Two long M4 screws hold a removable pump head to its drive, and users undo them with bare fingers. Each screw is a plain threaded rod that needs something to turn it by. Measure from the plastic front of the head.

- The rod comes out through a 4.5 mm hole and stands 5 mm proud.
- The part is fixed to the rod for good, and its rear face clamps the head.
- Fingers tighten it to about 0.3 N m. Service staff must be able to apply 0.6 N m with a screwdriver.
- It may stand up to 14 mm proud.
- It is wiped with 70% ethanol.
- Two per pump, 4,000 a year.

Fingers and a screwdriver both have to turn this piece, so it gets a knurl round the outside and a slot across the end. I turn it from 303 bar, 10 mm across. At that diameter 0.3 N m takes 30 N from each of two fingers, which a knurl can hold.

A tapped hole, 6.2 mm deep, takes the rod's 5 mm, seven turns of M4, and thread lock makes it permanent. The drill runs on to 7.4 mm so that the tap has room. The slot is 1.5 mm wide and 2 mm deep, and with a length of 10.5 mm it stays 1.1 mm clear of the drilled hole. For that I finish the hole with a flat-bottomed drill: the 118° point of a common one, run to the same full depth, would reach 1.0 mm further and leave only 0.1 mm under the slot.

The flat rear face is the clamping face. At 0.6 N m the screw pulls about 600 / (0.2 × 4) = 750 N. Spread over the ring between the 4.5 mm hole and the chamfer, that is 16 MPa, which a glass-filled plastic bears.

CAD program (FreeCAD, mm):

```python
"""Knob."""

import FreeCAD as App
import Part
from FreeCAD import Vector

KNOB_D, KNOB_L, KNOB_SLOT = 10, 10.5, (1.5, 2)
MOUNT_D = 4
KNOB_THREAD = (6.2, 7.4)
KNOB_DRILL = 3.3

knob = Part.makeCylinder(KNOB_D / 2, KNOB_L)  # diamond knurl
knob = knob.makeChamfer(0.5, [e for e in knob.Edges if isinstance(e.Curve, Part.Circle)])

drill = Part.makeCylinder(KNOB_DRILL / 2, KNOB_THREAD[1])
mount = Part.makeCylinder(MOUNT_D / 2, KNOB_THREAD[0])

# the slot runs out past both sides of the knob
slot_l = KNOB_D + 2
slot_w, slot_h = KNOB_SLOT
slot = Part.makeBox(slot_l, slot_w, slot_h, Vector(-slot_l / 2, -slot_w / 2, KNOB_L - slot_h))

knob = knob.cut(drill).cut(mount).cut(slot)

result = knob.removeSplitter()
Part.show(result)
```
